The robot's eyes are a small screen behind a dark oval window. Design that window.

- Seen from the front, the opening in the head is 84 mm wide and 39.5 mm high.
- The window goes in from behind. Its seat is a band 3 mm wide round the opening, on the back of a rounded lip, and follows a sphere of 75.58 mm radius. The sphere's centre lies 8 mm below the opening's lowest point.
- Over the middle 29 mm of the top there is no lip and no seat. The head's crest, a separate part, comes down there from above after the window is in, and covers its edge. The crest's underside follows a sphere of 75.65 mm radius about the same centre, and hides about 0.9 mm of the opening's height.
- No fixing may show from the front.
- The lit picture behind is 49 by 37 mm and must show clearly. The electronics round it must not.
- A child pokes it with 50 N, which pushes it away from its seat. Four posts can be placed close behind it, 36.2 mm to either side of the middle.
- It is wiped with classroom cleaners and touched daily.
- One per robot, 10,000 a year.

A poke pushes this window off its seat, so the posts must take the force and the window must reach them without cracking. I choose polycarbonate for its toughness, smoked so that the lit picture shows and the dark parts behind it don't.

The outer face is a sphere of 75.5 mm radius, which leaves 0.08 mm to the seat for the adhesive tape that holds it. The inner face is concentric, so the wall is 2 mm everywhere. An even wall doesn't distort the picture, and the dome is stiffer than a flat sheet of the same thickness.

The edge runs 1.8 mm beyond the visible opening. That gives the tape its land and leaves about 1.2 mm of the seat for tolerance. The tape is left out for the 29 mm under the crest, which clears the window by 0.15 mm. There are no holes, clips or ribs to show through. The gate sits at one tip of the hidden edge. Polycarbonate dislikes strong solvents, so the cleaner needs a test.

The part in FreeCAD (millimetres):

```python
"""Visor, where it stands in the robot: x from the middle, y to the back, z up from the floor."""

import math
import FreeCAD as App
import Part
from FreeCAD import Vector

VISOR_EDGE = ((0, 219.5), (29.5, 213.2), (42, 198.5), (29.5, 184.8), (0, 180))  # x, z
VISOR_CENTRE, VISOR_R = Vector(0, 34, 172), 75.5
VISOR_WALL = 2
VISOR_FLANGE = 1.8


def round_the_head(ring, angle, odd=True):
    """The values of a five-point half ring at an angle from the top; the first of them changes its sign on the left if odd."""
    whole = list(ring) + [((-p[0] if odd else p[0]), *p[1:]) for p in ring[3:0:-1]]
    shares = [(1 + 2 * sum(math.cos(n * d) for n in (1, 2, 3)) + math.cos(4 * d)) / 8 for d in (angle - k * math.pi / 4 for k in range(8))]
    return [sum(s * v for s, v in zip(shares, column)) for column in zip(*whole)]


def inset(ring, angle, by):
    """A point of a ring, moved inward as seen from the front."""
    here, ahead, behind = (round_the_head(ring, angle + d) for d in (0, 0.001, -0.001))
    inward = Vector(ahead[-1] - behind[-1], 0, behind[0] - ahead[0]).normalize()
    return Vector(here[0], here[1] if len(here) == 3 else 0, here[-1]) + inward * by


def visor_point(angle, out=0.0, high=0.0):
    """A point out beyond the visor's visible edge and high above its sphere."""
    def on_sphere(p):
        z = p.z - VISOR_CENTRE.z
        return Vector(p.x, -math.sqrt(VISOR_R**2 - p.x**2 - z**2), z)
    edge = on_sphere(inset(VISOR_EDGE, angle, 0))
    way = (on_sphere(inset(VISOR_EDGE, angle, -0.1)) - edge).normalize()
    return VISOR_CENTRE + (edge + way * out).normalize() * (VISOR_R + high)


def ring(point):
    """A closed curve through point(angle), once round the window from its top."""
    curve = Part.BSplineCurve()
    curve.interpolate(
        Points=[point(k * math.pi / 16) for k in range(32)],
        PeriodicFlag=True,
        Parameters=[float(k) for k in range(33)],
    )
    return Part.Wire([curve.toShape()])


def visor_prism(out):
    """The visor's outline, wider by out, drawn out along y."""
    def outline_point(angle):
        p = visor_point(angle, out)
        return Vector(p.x, -50, p.z)
    return Part.Face(ring(outline_point)).extrude(Vector(0, 45, 0))


def visor_ball(high):
    return Part.makeSphere(VISOR_R + high, VISOR_CENTRE, Vector(1, 0, 0))


visor = visor_ball(0)
visor = visor.common(visor_prism(VISOR_FLANGE))
visor = visor.cut(visor_ball(-VISOR_WALL))

result = visor
Part.show(result)
```
